Slows a small motor 6 : 1 for the propeller of a toy quadcopter. It runs low in a round pod, in the path of the cooling air. Heights in mm from the top of the shaft's head, upward.

- Pinion: 11 teeth, module 0.3, 20°, profile shift +0.3, on 11.6 centres, from −1.0 to 2.8.
- Shaft: knurled seat of 2.13 from 0 to 3.4, on a head 3.2 across.
- A bronze bush's face at 4.0. The gear runs against it under 0.45 N of propeller pull, and needs 0.2 of play there.
- 5.5 mN m at up to 6,100 rpm, and 7 mN m at the motor's current limit.
- Pod: inside radius 10.8 beside the gear, with ribs that reach in to 10.4; floor at −3.1.
- Low noise, no regreasing.
- 400,000 a year.

The ratio fixes 66 teeth. They carry only 5.5 / 9.9 = 0.56 N, and 7 / 9.9 = 0.71 N at the current limit, so a moulded PA6 gear is strong enough, and it runs quietly. A profile shift of −0.3 matches the pinion's. The gear is then 20.2 mm across and clears the pod's ribs by 0.3 mm.

The teeth are 2 mm wide, from 0 to 2.0, so the pinion overlaps them at both ends and end play costs no contact. Inside a rim about 1 mm thick the web is only 0.9 mm, with six 4 mm holes that save mass and let air through.

The hub, 4.6 mm across, rises to 3.8. That gives the press on the knurl its full length and leaves the 0.2 mm under the bush, against which the hub's end face runs. The bore is 2.05 mm, 0.08 mm tight on the knurl.

The part in FreeCAD (millimetres):

```python
"""Main gear. The top of the shaft's head is at z = GEAR_Z, 9 mm below the origin."""

import math
import FreeCAD as App
import Part
from FreeCAD import Vector

DRAFT = 0.7
LEAD_IN = 0.3
MODULE = 0.3
GEAR_TEETH = 66
TOOTH_SHIFT = 0.3
PRESSURE_ANGLE = 20
BACKLASH = 0.02
GEAR_Z, GEAR_FACE, GEAR_RIM_R, GEAR_WEB, GEAR_HOLE_D, GEAR_HOLE_R, HUB_D = -9, 2, 8.4, 0.9, 4, 5.4, 4.6
TUBE_BOTTOM = -5
END_PLAY = 0.2  # at each bush; damp and heat take 0.14 of the 0.4
GEAR_BORE = 2.05


def lean(height, angle=DRAFT):
    """What a drafted wall gains over its height."""
    return abs(height) * math.tan(math.radians(angle))


def boss(d, tip, root, edge=0):
    """A round post that is d across at its tip and grows toward its root."""
    way = math.copysign(1, root - tip)
    axis = Vector(0, 0, way)
    shoulder = tip + way * edge
    post = Part.makeCone(d / 2, d / 2 + lean(root - tip), abs(root - shoulder), Vector(0, 0, shoulder), axis)
    if edge:
        post = post.fuse(Part.makeCone(d / 2 - edge, d / 2, edge, Vector(0, 0, tip), axis))
    return post


def hole(d, mouth, end, edge=LEAD_IN):
    """A cored hole with a lead-in at its mouth."""
    axis = Vector(0, 0, math.copysign(1, end - mouth))
    core = Part.makeCylinder(d / 2, abs(end - mouth), Vector(0, 0, mouth), axis)
    return core.fuse(Part.makeCone(d / 2 + edge, d / 2, edge, Vector(0, 0, mouth), axis))


def involute_wheel(teeth, shift):
    """The outline of a spur gear with a tooth on +x."""
    angle, pitch_r = math.radians(PRESSURE_ANGLE), MODULE * teeth / 2
    base_r, tip_r, root_r = pitch_r * math.cos(angle), pitch_r + MODULE * (1 + shift), pitch_r - MODULE * (1.25 - shift)
    half = (MODULE * (math.pi / 2 + 2 * shift * math.tan(angle)) - BACKLASH) / (2 * pitch_r) + math.tan(angle) - angle

    def flank(r, hand, k):
        roll = math.acos(min(base_r / r, 1))
        turn = 2 * math.pi * k / teeth + hand * (half - math.tan(roll) + roll)
        return Vector(r * math.cos(turn), r * math.sin(turn), 0)

    low = max(base_r, root_r)
    radii = (low, (low + tip_r) / 2, tip_r)
    edges = []
    for k in range(teeth):
        if root_r < base_r:
            edges.append(Part.LineSegment(flank(root_r, -1, k), flank(base_r, -1, k)).toShape())
        edges.append(Part.Arc(*(flank(r, -1, k) for r in radii)).toShape())
        edges.append(Part.LineSegment(flank(tip_r, -1, k), flank(tip_r, 1, k)).toShape())
        edges.append(Part.Arc(*(flank(r, 1, k) for r in reversed(radii))).toShape())
        if root_r < base_r:
            edges.append(Part.LineSegment(flank(base_r, 1, k), flank(root_r, 1, k)).toShape())
        edges.append(Part.LineSegment(flank(root_r, 1, k), flank(root_r, -1, k + 1)).toShape())
    return Part.Face(Part.Wire(edges))


wheel = involute_wheel(GEAR_TEETH, -TOOTH_SHIFT)
wheel.rotate(Vector(0, 0, 0), Vector(0, 0, 1), 180 / GEAR_TEETH)
wheel.translate(Vector(0, 0, GEAR_Z))
gear = wheel.extrude(Vector(0, 0, GEAR_FACE))

for i in range(6):
    turn = math.radians(60 * i)
    place = Vector(GEAR_HOLE_R * math.cos(turn), GEAR_HOLE_R * math.sin(turn), GEAR_Z)
    gear = gear.cut(Part.makeCylinder(GEAR_HOLE_D / 2, GEAR_FACE, place))

gear = gear.cut(boss(2 * GEAR_RIM_R, GEAR_Z + GEAR_WEB, GEAR_Z + GEAR_FACE))
gear = gear.fuse(boss(HUB_D, TUBE_BOTTOM - END_PLAY, GEAR_Z, 0.2)).removeSplitter()
gear = gear.cut(hole(GEAR_BORE, GEAR_Z, TUBE_BOTTOM)).removeSplitter()

result = gear
Part.show(result)
```
